Needed: the link between a connecting rod and a knife shaft that strokes 1.6 mm at 18,000 a minute and also turns for steering. The link moves up and down but doesn't turn.

Datum is the wrist pin's axis. The pin is 5 x 16, fixed in the link; the rod's end is 8 thick with a 6 mm radius. An angular-contact bearing pair, 5 x 14 x 10, sits on the shaft from 15 to 25 below the datum, with a screw head 5.7 across on a washer 7 across, together standing 2.2 above it. A bought ring, M16 x 0.75 and 6 long, clamps the bearing's outer rings from below. The link moves in a 20.5 mm bore that ends 6 below the datum. The pull peaks at 230 N each way and every gram adds to it. 120 a year.

Light weight and fatigue decide this piece, so it is 7075-T6, turned with thin walls. The lower part is 19.5 across, 0.5 clear of the bore all round, because it has to hold the M16 thread. Above the thread it narrows to 17 to save mass.

The bearing seat is 14 across and stops 0.1 short of the bearing's lower face, so the ring clamps the bearing and not the link. Above it a pocket 11.5 across and 4 deep clears the screw head, and its edge bears on the outer ring only.

The rod runs in a slot 8.2 wide, whose floor is 7 below the pin. Each cheek is 4.4 thick; at the pin hole about 25 mm² carries 115 N, near 5 MPa, low enough for billions of cycles. The hole is reamed through both cheeks at 4.98, so the pin presses in.

CAD program (CadQuery, mm):

```python
"""Clevis. The wrist pin's axis, the brief's datum, runs along x at z = 62."""

import cadquery as cq

LEAD_IN = 0.5
PIN_GRIP = 0.02
NIP = 0.1  # a ring stands so proud of its seat, for its keeper to clamp it
BEARINGS = {"705 pair": (5, 14, 10)}
WRIST_Z = 62
WRIST_D = 5
SWIVEL_Z = 37
SWIVEL_TOP = SWIVEL_Z + BEARINGS["705 pair"][2]
SWIVEL_RING_M = 16
CLEVIS_Z = (SWIVEL_Z - 6, WRIST_Z + 6)
CLEVIS_THREAD, CLEVIS_MINOR = SWIVEL_Z - 1.5, SWIVEL_RING_M / 2 - 0.4
CLEVIS = [
    (0, SWIVEL_TOP + 4),
    (5.75, SWIVEL_TOP + 4),
    (5.75, SWIVEL_TOP),
    (7, SWIVEL_TOP),
    (7, SWIVEL_Z + NIP + 0.3),
    (7 + 0.3, SWIVEL_Z + NIP),
    (CLEVIS_MINOR, SWIVEL_Z + NIP),
    (CLEVIS_MINOR, CLEVIS_THREAD),
    (SWIVEL_RING_M / 2, CLEVIS_THREAD),
    (SWIVEL_RING_M / 2, CLEVIS_Z[0]),
    (9.75 - 0.3, CLEVIS_Z[0]),
    (9.75, CLEVIS_Z[0] + 0.3),
    (9.75, SWIVEL_Z + 2),
    (8.5, SWIVEL_Z + 4),
    (8.5, CLEVIS_Z[1] - LEAD_IN),
    (8.5 - LEAD_IN, CLEVIS_Z[1]),
    (0, CLEVIS_Z[1]),
]
CLEVIS_SLOT = 8.2
CLEVIS_FLOOR = WRIST_Z - 7

body = cq.Workplane("XZ").polyline(CLEVIS).close().revolve(360, (0, 0, 0), (0, 1, 0))
slot = (
    cq.Workplane("XY", origin=(0, 0, CLEVIS_FLOOR))
    .rect(CLEVIS_SLOT, 20)
    .extrude(CLEVIS_Z[1] - CLEVIS_FLOOR)
)
pin_hole = (
    cq.Workplane("YZ", origin=(0, 0, WRIST_Z))
    .circle((WRIST_D - PIN_GRIP) / 2)
    .extrude(10, both=True)
)

result = body.cut(slot).cut(pin_hole)
```
